This is the drive wheel of a 9.3 kg robotic mower, without its tread or outer cover. Distances run outward from the shaft's shoulder.

- Shaft: 12 mm, with two flats 9.5 mm apart and 23.1 mm long, then an M8 thread with a 16 mm washer and a nut.
- Torque: 4.5 N m peak. One wheel may carry the whole mower, 91 N.
- A soft tread, 37 mm wide, is moulded over the outside afterwards. Its body ends at 89 mm radius and its lugs at 96 mm. It must not creep round.
- A cover snaps in by hand and comes off with a screwdriver. Its skirt is 161.7 mm across, with a 0.65 mm bead whose back ends at 27 mm. A 3.7 mm peg at 24 mm radius, in line with a spoke, reaches in to 19 mm.
- The cover has five windows, about 34 to 63 mm from the axis, midway between five spokes. The wheel's colour should show just behind its 31.5 mm face.
- Outdoors; 60,000 a year.

Torque, weight and a visible colour all fall to one piece, so I mould it in coloured, UV-stabilised PP-GF30.

The hub bears on the flats over their full 23.1 mm. At 4.5 N m the pressure peaks at about 4500 / (2 × 23.1 × 3.67² / 3) = 22 MPa, which the glass-filled material takes.

A 4.2 mm web joins hub and rim. Behind it, ten ribs and a round hoop stiffen the wheel without thick sections. The rim is 3.2 mm thick and 85 mm in radius, leaving 4 mm for the tread's body. Twelve keys, 5 mm wide and 1.6 mm high, stop the tread creeping.

Five catches reach 0.75 mm inward from the rim's wall and overlap the cover's bead by 0.6 mm. The mould's steel passes through the web to form their undersides, so no slides are needed, and a screwdriver later uses the same openings. Five hollow panels rise to 30.5 mm and fill the cover's windows.

The hole for the cover's peg is 3.9 mm wide. The tapered peg is 3.74 mm thick at the web's outer face, so a 3.7 mm hole would be 0.04 mm too tight and jam it. At 3.9 mm there is 0.16 mm of play, so that the cover still goes in by hand when both parts scatter.

The part in build123d (millimetres):

```python
"""Wheel."""

import math
from build123d import *

def rect(w, h, x=0.0, y=0.0):
    return [(x - w / 2, y - h / 2), (x + w / 2, y - h / 2), (x + w / 2, y + h / 2), (x - w / 2, y + h / 2)]


CUT = Mode.SUBTRACT
KEEP = Mode.INTERSECT
SIDES = (1, -1)  # the two opposite ways, along the axis or round it
DRAFT, SHUT_OFF = 1.5, 4  # degrees; the second where a mould's steel shuts on steel
WHEEL_W = 39
RIM_R = 85
RIM_T = 3.2
WEB_Z = 19
WEB_TOP = 23.2
TYRE_MID = 19
LUG_COUNT = 24
HOOP_R, WHEEL_RIB, RIB_ROOT = 49, 2.9, 1.3  # the ribs behind the web: their thickness there, and the radius of their corners
SPOKES = 5
COVER_PEG, CATCH_Z, CATCH, CATCH_BLADE = (24, 0), 27, 0.9, (3, 7.6)  # the last: the tip of the steel under a catch
WINDOW, PANEL_TOP = [(34, 5), (61, 19)], 30.5  # radius and half width at its inner and outer end; the face of the wheel's panel in it
SHAFT_D, SHAFT_FLATS = 12, 9.5


def lean(height):
    """How far a shut-off leans over a height."""
    return height * math.tan(math.radians(SHUT_OFF))


def grown(points, by):
    """An outline moved outward."""
    flat = [Vector(p[0], p[1]) for p in points]
    turn = math.copysign(1, sum(a.cross(b).Z for a, b in zip(flat, flat[1:] + flat[:1])))
    out = []
    for k, p in enumerate(flat):
        a, b = ((q - r).normalized().cross(Vector(0, 0, turn)) for q, r in ((p, flat[k - 1]), (flat[(k + 1) % len(flat)], p)))
        q = p + (a + b) * (by / (1 + a.dot(b)))
        out.append((q.X, q.Y, *points[k][2:]))
    return out


def outline(points, r=0.0, grow=0.0, plane=Plane.XY):
    """A closed outline with corners of radius r (one, or one for each), grown outward."""
    flat = [Vector(*p) for p in grown(points, grow)]
    turn = sum(a.cross(b).Z for a, b in zip(flat, flat[1:] + flat[:1]))
    corners = []
    for k, p in enumerate(flat):
        a, b = (flat[k - 1] - p).normalized(), (flat[(k + 1) % len(flat)] - p).normalized()
        radius, half = r[k] if isinstance(r, (list, tuple)) else r, math.radians(a.get_angle(b)) / 2
        radius = radius and max(radius + grow * math.copysign(1, b.cross(a).Z * turn), 0.2)
        run = radius / math.tan(half)
        corners.append([p + a * run, p + (a + b).normalized() * (radius / math.sin(half) - radius), p + b * run] if radius else [p])
    edges = []
    for this, following in zip(corners, corners[1:] + corners[:1]):
        if len(this) > 1:
            edges.append(Edge.make_three_point_arc(*this))
        edges.append(Edge.make_line(this[-1], following[0]))
    return plane.from_local_coords(Wire(edges))


def strip(a, b, w):
    """The outline of a rib from a to b."""
    n = (Vector(*b) - Vector(*a)).normalized().cross(Vector(0, 0, w / 2))
    return [(p[0] + s * n.X, p[1] + s * n.Y) for p, s in ((a, 1), (b, 1), (b, -1), (a, -1))]


def prism(points, z0, z1, r=0.0, grow=0.0, draft=DRAFT, plane=Plane.XY):
    """An outline at z0, drawn to z1; it narrows that way by the draft."""
    taper = abs(z1 - z0) * math.tan(math.radians(draft))
    if not draft:
        return Solid.extrude(Face(outline(points, r, grow, plane.offset(z0))), plane.z_dir * (z1 - z0))
    return Solid.make_loft([outline(points, r, grow, plane.offset(z0)), outline(points, r, grow - taper, plane.offset(z1))], ruled=True)


def along(points, y0, y1, r=0.0, grow=0.0, draft=0.0):
    """A front view (x, z), drawn along y."""
    return prism(points, -y0, -y1, r, grow, draft, Plane.XZ)


def turned(profile, at=(0, 0), r=0.0):
    """A section (radius, z), turned about an upright axis."""
    return Solid.revolve(Face(outline(profile, r, plane=Plane.XZ)), 360, Axis.Z).moved(Location((*at[:2], 0)))


def peg(at, d, z0, z1, draft=0.5, lead=0.0):
    """A boss or core pin of diameter d at z0 that narrows toward z1; lead: a chamfer that widens it at z0."""
    way, tip = math.copysign(1, z1 - z0), d / 2 - abs(z1 - z0) * math.tan(math.radians(draft))
    mouth = [(d / 2 + lead, z0), (d / 2, z0 + way * lead)] if lead else [(d / 2, z0)]
    return turned([(0, z0), *mouth, (tip, z1), (0, z1)], at)


def rib(a, b, z0, z1, t=2.0):
    """A rib from a to b, t thick at its root z0."""
    return prism(strip(a, b, t), z0, z1, draft=0.6)


def edges_at(solid, z):
    """The edges that lie level at a height."""
    return solid.edges().filter_by(lambda edge: all(abs(p.Z - z) < 0.01 for p in edge.positions([0, 0.3, 1])))


def rounded_core(solid, r, mouth):
    """A pocket that is open at one height, with all its inside corners rounded."""
    return solid.fillet(r, solid.edges() - edges_at(solid, mouth))


def shaft_section(d, flats):
    """A round section with two flats."""
    with BuildSketch() as section:
        Circle(d / 2)
        Rectangle(d + 1, flats, mode=KEEP)
    return section.sketch.face()


def flatted(d, flats, z0, z1, draft=0.0):
    """A shaft with two flats, which narrows toward z1 by the draft."""
    if not draft:
        return Solid.extrude(shaft_section(d, flats).moved(Location((0, 0, z0))), (0, 0, z1 - z0))
    return peg((0, 0), d, z0, z1, draft).intersect(prism(rect(d + 2, flats), z0, z1, draft=draft)).solid()


def wheel_rim():
    """The rim's outside, which leans in from the web both ways, with keys for the tread."""
    with BuildPart() as rim:
        add(turned([(0, 0), (RIM_R - 0.2, 0), (RIM_R, TYRE_MID), (RIM_R - 0.2, WHEEL_W), (0, WHEEL_W)]))
        with PolarLocations(RIM_R - 0.4, LUG_COUNT // 2):
            add([prism(rect(4, 5), TYRE_MID, TYRE_MID + way * 12, draft=1) for way in SIDES])
    return rim.part


def catch_window():
    """The way of the steel that reaches through the web to form a catch's underside; its three free sides lean as shut-offs."""
    inner, flare, (thick, wide) = RIM_R - RIM_T, lean(CATCH_Z + 1), CATCH_BLADE
    plans = ((-1, strip((inner - thick - flare, 0), (inner + 0.8, 0), wide + 2 * flare)), (CATCH_Z, strip((inner - thick, 0), (inner + 0.4, 0), wide)))
    return Solid.make_loft([outline(plan, plane=Plane.XY.offset(z)) for z, plan in plans], ruled=True)


def window_outline():
    (inner, narrow), (outer, wide) = WINDOW
    return [(inner, -narrow), (outer, -wide), (outer + 2, 0), (outer, wide), (inner, narrow)]


def wheel_hoop():
    """The round rib behind the web, which reaches on into the panels."""
    flare = lambda z: WHEEL_RIB / 2 + (z - WEB_Z) * math.tan(math.radians(0.6))
    return turned([(HOOP_R + s * flare(z), z) for s, z in ((-1, PANEL_TOP), (1, PANEL_TOP), (1, -2), (-1, -2))])


def wheel_pockets():
    """The two hollows between a pair of ribs, inside and outside the hoop."""
    inner, half = RIM_R - RIM_T, 90 / SPOKES
    section = Face(outline([(10.3, WEB_Z), (inner - 0.2, WEB_Z), (inner, -1), (10, -1)], plane=Plane.XZ))
    ribs = [rib((5, 0), (RIM_R, 0), WEB_Z + 1, -2, WHEEL_RIB).rotate(Axis.Z, s * half) for s in SIDES]
    sector = Solid.revolve(section, 2 * half, Axis.Z).rotate(Axis.Z, -half)
    return [rounded_core(pocket, RIB_ROOT, -1) for pocket in sector.cut(wheel_hoop(), *ribs).solids()]


inner, top = RIM_R - RIM_T, WEB_TOP
pockets, hollows = wheel_pockets(), prism(window_outline(), WEB_Z - 2, PANEL_TOP - RIM_T, 0, -RIM_T).cut(wheel_hoop()).solids()
with BuildPart() as wheel:
    add(wheel_rim())
    add(turned([(0, top), (inner - 0.2, top), (inner, WHEEL_W), (0, WHEEL_W)], r=(0, RIM_T / 2, 0, 0)), mode=CUT)
    with PolarLocations(0, SPOKES, 180 / SPOKES):  # the panels that stand in the cover's windows
        add(prism(window_outline(), top - 1, PANEL_TOP, 2.5, -0.3))
    fillet([edge for edge in edges_at(wheel.part, top) if edge.length < inner], RIB_ROOT)
    with PolarLocations(0, 2 * SPOKES):
        add(pockets, mode=CUT)
    with PolarLocations(0, SPOKES, 180 / SPOKES):
        add([rounded_core(hollow, RIB_ROOT, WEB_Z - 2) for hollow in hollows], mode=CUT)
    with PolarLocations(0, SPOKES):  # catches for the cover, each over a window through which a screwdriver pushes it off
        add(catch_window(), mode=CUT)
        add(along([(inner + 1, CATCH_Z), (inner - CATCH, CATCH_Z), (inner - CATCH, CATCH_Z + 0.5), (inner + 0.2, CATCH_Z + 4), (inner + 1, CATCH_Z + 4)], -3.5, 3.5))
    add([flatted(SHAFT_D + 0.1, SHAFT_FLATS + 0.1, -1, top + 1), peg(COVER_PEG, 3.9, WEB_Z - 1, top + 1, 0)], mode=CUT)

result = wheel.part
```
